Job: the inner half of a toy puppy's right front shin and paw. With its outer half it holds a free wheel and turns on the thigh's pin.

Interfaces in mm from the knee axis (toward tail, up) and from the joint between the shin halves:
- The thigh's fork leaves 5.8 inward of the joint. Its round end is 20.6 across, and the cheek inboard of it 23.2. The knee pin is up to 4.5 thick; an O-ring, 5 × 1.5, presses on this half from inboard.
- Wheel: 23 across, 19 wide, centred on the joint at (−21, −40.5), on a 2 mm axle 24 long. The floor is 52 below the knee.
- The outer half sends over a 4.2 screw boss at (−8, −29), 4 past the joint, and a 2.2 peg at (−3, −17.5), 2.5 past it.
- The outer half has a stop tongue, 6 wide, reaching 15 from the knee, 15° forward of straight up; close its open side.

Load: 6.4 N at the wheel, shared by both halves, and drops of 0.8 m. Quantity: 100,000 a year.

A closed shell round a wheel, split lengthwise, suits injection moulding in ABS: 1.5 mm walls, with 0.75 mm fillets under the knee and in the heel, where a drop bends the leg.

At the top, half a barrel, 20 mm across, reaches 5.6 mm inward. That leaves 0.2 mm to the fork. Its flat end is the face on which the O-ring rubs, and its 4.7 mm bore clears the pin.

The paw is a dome that reaches 17 mm inward, wide enough to cover the wheel's upper half. Its sole stays well above the floor, so only the wheel touches. A lug at the sole has a blind hole of 2.05 mm for the axle, 2.3 mm long. The hole's lead-in, the gap at its end and the axle's chamfer leave 1.6 mm that bears. Half of 6.4 N over 2 × 1.6 mm is 1.0 MPa. The axle needs no clip, because the two halves trap it.

One screw closes the shin, through a tube that takes the outer half's boss. The peg enters a second boss and stops the halves from twisting.

The part in CadQuery (millimetres):

```python
"""Right shin inner. Drawn upward from its seam at z = 0, then set in place.

x runs toward the tail and y up, from the knee axis; z runs from the dog's middle to its left, so the joint lies at z = -45.
"""

import math
import cadquery as cq

DRAFT = 1.2  # shells, degrees
CORE_DRAFT = 0.6  # bosses, ribs and wells
SHUT_DRAFT = 3.5  # where the halves of a mould shut on each other
LEG_WALL = 1.5
LEG_COVE = 0.75
LIP = 1.2  # height of the tongue along a seam
FAR = 80  # reaches through any wall
SMALL_SCREW = (2, 1.6, 4.2, 4.3)
SPIGOT, SEAT = 1, 1.5  # a boss enters its mate by SPIGOT; SEAT lies under the head
LEAD_IN = 0.4
OMNI = (-21, -40.5)  # from the knee
KNEE_RANGE = 30
SHIN = [
    (-44, -19, -1, 11, 11, 3), (-34, -19, 0, 11, 11, 3), (-26, -19, 0, 11, 10, 3), (-21, -15, 3, 11, 10, 3), (-17, -11, 11, 11.5, 11, 3), (-7, -10, 14, 11, 11, 3)]
SHIN_SEAM = 45
BARREL = 5.6
BARREL_D = 20
CHEEK_FLARE = (23.2, 18.6)
KNEE_TONGUE = (6, 15)
SHIN_TOP, SHIN_SCREW, SHIN_PEG = -10.5, (-8, -29), (-3, -17.5)
FORE_PAW, FORE_SOLE, FORE_SOLE_TILT = (-21.3, -39.6), -39.2, 7
TOES = [(15.6, 0), (15.2, 3.5), (13.9, 6.3), (12.6, 7.5), (12.2, 10.5), (10.6, 14.3), (7.6, 17)]  # radius, from the paw's middle
SOLE_BEVEL = (0.94, 20)  # the sole is this share of the paw's outline, and the bevel round it points at a spot this far below
OMNI_D = 23
OMNI_W = 19
CHEEK = 10.2
AXLE_D = 2
FORE_AXLE = 24
PIN_PLAY = 0.05


def slope(degrees):
    return math.tan(math.radians(degrees))


def post(at, d, z0, z1, grow=0.0):
    foot, way, high = cq.Vector(*at, z0), cq.Vector(0, 0, math.copysign(1, z1 - z0)), abs(z1 - z0)
    if grow:
        return cq.Workplane(obj=cq.Solid.makeCone(d / 2, d / 2 + high * slope(grow), high, foot, way))
    return cq.Workplane(obj=cq.Solid.makeCylinder(d / 2, high, foot, way))


def block(x0, x1, y0, y1, z0, z1, draft):
    """A block that narrows upward."""
    return cq.Workplane("XY", origin=((x0 + x1) / 2, (y0 + y1) / 2, z0)).rect(x1 - x0, y1 - y0).extrude(z1 - z0, taper=draft)


def coved(room, radius):
    """A hollow with a fillet round its floor."""
    return room.faces(">Z").edges().fillet(radius) if radius else room


def flat(at, facing):
    """All that lies beyond a drafted flat across the seam, through at, that faces this many degrees from x."""
    return (
        cq.Workplane("XY")
        .box(100, 300, 200, centered=(False, True, True))
        .rotate((0, 0, 0), (0, 1, 0), -DRAFT)
        .rotate((0, 0, 0), (0, 0, 1), facing)
        .translate((*at, 0))
    )


def turned(profile, at, z=0):
    """A polygon of (radius, z) turned about an upright axis."""
    return cq.Workplane("XZ", origin=(*at, z)).polyline(profile).close().revolve(360, (0, 0, 0), (0, 1, 0))


def running(steps):
    """The distance covered before each step and after the last."""
    run = [0]
    for step in steps:
        run.append(run[-1] + step)
    return run


def step_at(run, here):
    """The step that is under way at this distance."""
    return sum(start <= here for start in run) - 1


def steered(rows, sections):
    """Sections at even steps along the smooth curves that the rows steer."""
    spans, fine = len(rows) - 3, []
    knots = [0] * 3 + list(range(spans + 1)) + [spans] * 3
    for step in range(401):
        u = spans * step / 400
        first = min(int(u), spans - 1)
        blend = rows[first:first + 4]
        for level in (1, 2, 3):
            shares = [(u - knots[first + k + level]) / (knots[first + k + 4] - knots[first + k + level]) for k in range(4 - level)]
            blend = [[p + (q - p) * share for p, q in zip(a, b)] for share, a, b in zip(shares, blend, blend[1:])]
        fine.append(blend[0])
    run = running(math.hypot(b[0] - a[0], max(abs(q - p) for p, q in zip(a[1:5], b[1:5]))) for a, b in zip(fine, fine[1:]))
    for k in range(sections):
        here = run[-1] * k / (sections - 1)
        i = min(step_at(run, here), 399)
        rate = [q - p for p, q in zip(fine[i], fine[i + 1])]
        yield [p + r * (here - run[i]) / (run[i + 1] - run[i]) for p, r in zip(fine[i], rate)], rate


def shrunk(row, rate, inset):
    """The section that lies inset under the skin."""
    normals = [cq.Vector(-out * r, rate[0]).normalized() for out, r in zip((-1, 1, 1, 1), rate[1:5])]
    along = inset * sum(n.x for n in normals) / 4
    across = [(inset - along * n.x) / max(n.y, 0.3) for n in normals]
    return [row[0] - along, row[1] + across[0], row[2] - across[1], row[3] - across[2], row[4] - across[3], *row[5:]]


def arch(row, along, lean):
    """The inner side of a section, drafted from the seam by along and lean, and carried on past the seam."""
    t, a0, a1, reach, _, power = row
    wide = (a1 - a0) / 2
    fine = []
    for k in range(401):
        c = math.cos(k * math.pi / 400)
        r = math.sin(k * math.pi / 400) ** (2 / power) if 0 < k < 400 else 0
        fine.append(cq.Vector((wide - lean * reach * r) * math.copysign(abs(c) ** (2 / power), c), reach * r))
    run = running((b - a).Length for a, b in zip(fine, fine[1:]))
    step = run[-1] / 12
    spots = [(step_at(run, step * k), step * k) for k in range(1, 12)]
    points = [fine[0], *(fine[i] + (fine[i + 1] - fine[i]) * ((s - run[i]) / (run[i + 1] - run[i])) for i, s in spots), fine[-1]]
    down = max(step, LIP + 0.4)
    points = [cq.Vector(wide + lean * down, -down), *points, cq.Vector(-wide - lean * down, -down)]
    ways = [cq.Vector(-lean, -along * way, way) * step for way in (1, -1)]
    return cq.Edge.makeSpline(
        [cq.Vector(a0 + wide + p.x, t - along * p.y, p.y) for p in points],
        tangents=ways, parameters=[float(k) for k in range(len(points))], scale=False)


def skin(rows, inset, sections):
    """The smooth solid that the rows steer, inset under its surface, from a little below the seam."""
    wires = []
    for row, rate in steered(rows, sections):
        outward = cq.Vector((rate[1] - rate[2]) / 2, rate[0]).normalized()
        edge = arch(shrunk(row, rate, inset), slope(DRAFT) * outward.x, slope(DRAFT) * outward.y)
        wires.append(cq.Wire.assembleEdges([edge, cq.Edge.makeLine(edge.endPoint(), edge.startPoint())]))
    return cq.Workplane(obj=cq.Solid.makeLoft(wires))


def toes(at, inset, sole, tilt):
    last = len(TOES) - 1
    points = [(r - inset * (1.05 if k < last else 0.8), z - inset * (0.4 if k < last else 1) * bool(k)) for k, (r, z) in enumerate(TOES)]
    outline = (
        cq.Workplane("XZ")
        .moveTo(*points[0])
        .spline(points[1:4], tangents=[(-0.03, 1), (-1, 0.8)], includeCurrent=True)
        .spline(points[4:], tangents=[(-0.04, 1), (-1, 0.75)], includeCurrent=True)
        .lineTo(0, points[-1][1])
        .lineTo(0, -2)
        .lineTo(points[0][0] + 0.05, -2)
        .close()
    )
    share, deep = SOLE_BEVEL
    wires = [outline.val().scale(k * share).translate(cq.Vector(0, deep * (k - 1), 0)) for k in (0.75, 2)]
    bevel = (
        cq.Workplane(obj=cq.Solid.makeLoft(wires, True))
        .mirror("YZ", union=True)
        .rotate((0, 0, 0), (0, 0, 1), -tilt)
        .translate((at[0], sole + inset, 0))
    )
    paw = outline.revolve(360, (0, 0, 0), (0, 1, 0)).rotate((0, 0, 0), (0, 0, 1), -90).translate((*at, 0))
    return paw.intersect(bevel)


def shin_form(inset):
    side, cove = BARREL - inset, LEG_COVE * (inset == LEG_WALL)
    scoop = post((0, 0), CHEEK_FLARE[0] + 1 + 2 * inset, side, 30, DRAFT)
    barrel = coved(post((0, 0), BARREL_D - 2 * inset, -2, side, -DRAFT), cove)
    neck = coved(block(inset - 6, 6 - inset, SHIN_TOP - 4 - cove, -5, -2, side, DRAFT), cove)
    stop = coved(block(inset - KNEE_TONGUE[0] / 2, KNEE_TONGUE[0] / 2 - inset, 5, KNEE_TONGUE[1] - inset, -2, side, CORE_DRAFT), cove)
    stop = stop.rotate((0, 0, 0), (0, 0, 1), KNEE_RANGE / 2)
    leg = (
        skin(SHIN, inset, sections=18)
        .union(toes(FORE_PAW, inset, FORE_SOLE, FORE_SOLE_TILT))
        .cut(flat((0, SHIN_TOP - inset), 90), clean=False)
        .cut(flat((FORE_PAW[0], FORE_SOLE + inset), -90 - FORE_SOLE_TILT), clean=False)
        .cut(scoop, clean=False)
    )
    if cove:  # under the knee and in the heel
        leg = (
            leg.faces("%PLANE")
            .filter(lambda face: abs(face.normalAt().y) > 0.9)
            .edges("%BSPLINE")
            .filter(lambda edge: edge.positionAt(0.5).z > 0 and edge.positionAt(0.5).x > FORE_PAW[0] + CHEEK)
            .fillet(cove)
        )
    return leg.union(barrel.union(neck).union(stop))


inner, end = OMNI_W / 2 + 0.3, FORE_AXLE / 2 + 0.1
screw_z = 4

# bosses that end on the wall
pillars = [
    post((0, 0), 7.2, 0, FAR, CORE_DRAFT),
    post(SHIN_SCREW, SMALL_SCREW[3] + 2.3, screw_z - SPIGOT, screw_z + FAR, CORE_DRAFT),
    post(SHIN_PEG, SMALL_SCREW[2], 0, FAR, CORE_DRAFT),
]
room = shin_form(LEG_WALL)
for pillar in pillars:
    room = room.cut(pillar)

below = cq.Workplane("XY").box(400, 400, 200).translate((0, 0, -100))
shell = shin_form(0).cut(below).cut(room)
shell = (
    shell.edges("%CIRCLE")
    .filter(lambda edge: abs(edge.Center().z - (BARREL - LEG_WALL)) < 0.001 and abs(edge.radius() - 7.2 / 2) < 0.25)
    .fillet(LEG_COVE)
)

rim = OMNI_D / 2 + 0.4
omni_slot = turned([(0, -3), (rim + 6 * slope(SHUT_DRAFT), -3), (rim, 3), (rim - 0.8, 6.3), (rim - 3, inner), (0, inner)], OMNI)
lug = post(OMNI, 4.6, inner, end + 1, -DRAFT).union(
    block(OMNI[0] - 2.3, OMNI[0] + 2.3, OMNI[1], FORE_SOLE + 1, inner, end + 1, DRAFT))  # lug for the axle
shell = shell.cut(omni_slot).union(lug)

# a blind hole with a lead-in
pin_r = (AXLE_D + PIN_PLAY) / 2
pin_hole = turned([(0, -0.1), (pin_r + LEAD_IN + 0.1, -0.1), (pin_r, LEAD_IN), (pin_r, end - inner), (0, end - inner)], OMNI, inner)

holes = [
    pin_hole,
    post((0, 0), SMALL_SCREW[2] + 0.5, BARREL + 1, -1, CORE_DRAFT),
    post(SHIN_SCREW, SMALL_SCREW[2] + 0.25, screw_z, screw_z - SPIGOT - 0.1),
    post(SHIN_SCREW, SMALL_SCREW[0] + 0.3, screw_z - 1, screw_z + SEAT + 1),
    post(SHIN_SCREW, SMALL_SCREW[3], screw_z + SEAT, screw_z + FAR, CORE_DRAFT),
    post(SHIN_PEG, 2.35, -1, 2.9),
]
for hole in holes:
    shell = shell.cut(hole)

result = shell.translate((0, 0, -SHIN_SEAM))
```
